In a mirror telescope, stray light must not reach the receiver except by way of the mirrors. A tube in front of the main mirror's central hole screens it and carries a filter window at its far end.

Measured from the tube's foot, along the optical axis:
- At 0 it stands on a shoulder. A spigot of 193.8 mm diameter rises 25 mm into it, with three M4 threads at 12.5 mm, evenly spaced.
- At 662 mm a window frame sits on the end, with a spigot of 193.8 mm diameter reaching 15 mm back in, where it is glued. Frame and glass weigh 0.9 kg.
- At 400 mm, two mirror covers close round the tube in a hole of 210 mm. Each swings up and outward about a hinge at 443 mm, 440 mm off the optical axis.
- The light inside is 155 mm wide at the far end and narrows toward the foot.

The tube may point anywhere from 5° below level to 5° past upright. Temperatures run from -15 to 50 °C. We need 12 a year.

Both ends must be round and in line, while the long middle only has to be light-tight. I start from extruded 6063 tube of 200 mm outside and 192 mm bore, so that only the ends need machining.

The outside leaves 5 mm to the shut covers all round, and 2.25 mm to their edges as they swing open. The bore is well outside the 155 mm of light.

Each end is faced and bored to 194 mm, which gives the spigots 0.2 mm of play and leaves a 3 mm wall. The bores are 27 and 17 mm deep, 2 mm more than the spigots, so the frame and the tube seat on their shoulders and not on the ends of the spigots.

Three 4.5 mm holes, 12.5 mm from the foot, take the M4 screws. Level, the tube's 4.4 kg and the window load the foot with about 20 N m, or 0.2 MPa in the wall. Black paint keeps reflections down. The two 194 mm bores are masked: 0.05 mm of paint on bore and spigot would take up the 0.2 mm of play, and the frame's glue needs bare metal.

CAD program (CadQuery, mm):

```python
"""Baffle tube, along z: its foot is at z = -218, its far end at z = 444."""

import cadquery as cq

CLEARANCE = {3: 3.4, 4: 4.5, 5: 5.5, 6: 6.6, 8: 9, 10: 11, 12: 13.5, 16: 17.5}  # ISO 273 medium
EDGE = 0.8

LAND_Z = -235
CUSHION_T = 7
COLLAR_Z, COLLAR_T, COLLAR_SPIGOT = LAND_Z + CUSHION_T, 10, 25
BAFFLE_D = 200
BAFFLE_BORE = 192
BAFFLE_WALL = 3
BAFFLE_TOP = 458
BEZEL_H = 14
BEZEL_SPIGOT = 15
BAFFLE_SCREW_M, BAFFLE_SCREW_COUNT, BAFFLE_SCREW_START = 4, 3, 30
BAFFLE_SCREW_Z = COLLAR_Z + COLLAR_T + COLLAR_SPIGOT / 2

seat, foot, top = BAFFLE_D - 2 * BAFFLE_WALL, COLLAR_Z + COLLAR_T, BAFFLE_TOP - BEZEL_H
low, high = foot + COLLAR_SPIGOT + 2, top - BEZEL_SPIGOT - 2

tube = (
    cq.Workplane("XZ")
    .polyline([
        (seat / 2, foot),
        (BAFFLE_D / 2, foot),
        (BAFFLE_D / 2, top),
        (seat / 2, top),
        (seat / 2, high),
        (BAFFLE_BORE / 2, high),
        (BAFFLE_BORE / 2, low),
        (seat / 2, low),
    ])
    .close()
    .revolve(360, (0, 0), (0, 1))
    .faces("<Z or >Z")
    .edges()
    .chamfer(EDGE)
)

# radial clearance holes for the screws into the collar
hole = (
    cq.Workplane("YZ", origin=(BAFFLE_D / 2 - BAFFLE_WALL - 1, 0, BAFFLE_SCREW_Z))
    .circle(CLEARANCE[BAFFLE_SCREW_M] / 2)
    .extrude(BAFFLE_WALL + 2)
)
for k in range(BAFFLE_SCREW_COUNT):
    angle = BAFFLE_SCREW_START + k * 360 / BAFFLE_SCREW_COUNT
    tube = tube.cut(hole.rotate((0, 0, 0), (0, 0, 1), angle))

result = tube
```
